- Sits on top of a tricycle's steering tube. It locks the handlebar's stem at any height and keeps the fork from dropping out when the tricycle is lifted.
- Datum: the steering tube's top end.
- Steering tube: 20 mm outside, 14.4 mm bore, with a 5.6 mm hole through its rear wall 15 mm down.
- Stem: 14 mm rod that slides in the tube, with a flat 0.5 mm deep facing the hole.
- Locking screw: bought, M8 × 12, with a dog 5.5 mm across and 4 mm long that reaches the flat through the hole.
- Below: a fixed bronze flange, 33 mm across, its top 27.8 mm down. Leave at least 0.5 mm of play.
- In front of a child's face, outdoors.
- 20,000 a year.

The collar has to give the screw a thread, since the steering tube's wall is too thin for one. I cold-head it from C10C wire, a quick process for a stepped round piece, then tap it.

It is 33 mm across and 34 mm high. A 20.3 mm bore, 27 mm deep, slips over the tube until the roof rests on its end. That leaves 0.8 mm above the bronze flange, which catches the collar when the tricycle is lifted.

The M8 thread is 12 mm above the lower edge, in line with the tube's hole. The wall there is 6.35 mm, and about 6 mm of the screw's thread engages. The hole in the roof is 15.5 mm, clear of the stem, so the screw's whole force pinches the tube between stem and collar. The top edge is rounded to 7 mm for the child's sake.

CAD program (OpenSCAD, mm):

```openscad
// Collar. Its lower edge is at z = 0, 27 mm below the steering tube's top end; the rear is at -y.

$fn = 96;
eps = 0.01;

M8 = 8;
STEERER_BORE = 20.3;
COLLAR_D = 33;
COLLAR_H = 34;
COLLAR_EDGE = 7;
COLLAR_SCREW = 12;
COLLAR_DEPTH = 27;
COLLAR_NECK = 15.5;  // clear of the stem, so that the screw's whole force pinches the steerer

module body() {
    rotate_extrude()
        polygon(concat(
            [[0, 0], [COLLAR_D / 2, 0]],
            [for (i = [0 : $fn / 4])
                [COLLAR_D / 2 - COLLAR_EDGE, COLLAR_H - COLLAR_EDGE]
                    + COLLAR_EDGE * [cos(i * 360 / $fn), sin(i * 360 / $fn)]],
            [[0, COLLAR_H]]
        ));
}

module collar() {
    difference() {
        body();
        translate([0, 0, -eps])
            cylinder(d = COLLAR_NECK, h = COLLAR_H + 2 * eps);
        translate([0, 0, -eps])
            cylinder(d = STEERER_BORE, h = COLLAR_DEPTH + eps);
    }
}

module screw() {
    translate([0, 0, COLLAR_SCREW])
        rotate([90, 0, 0])
            cylinder(d = M8, h = COLLAR_D);
}

difference() {
    collar();
    screw();
}
```
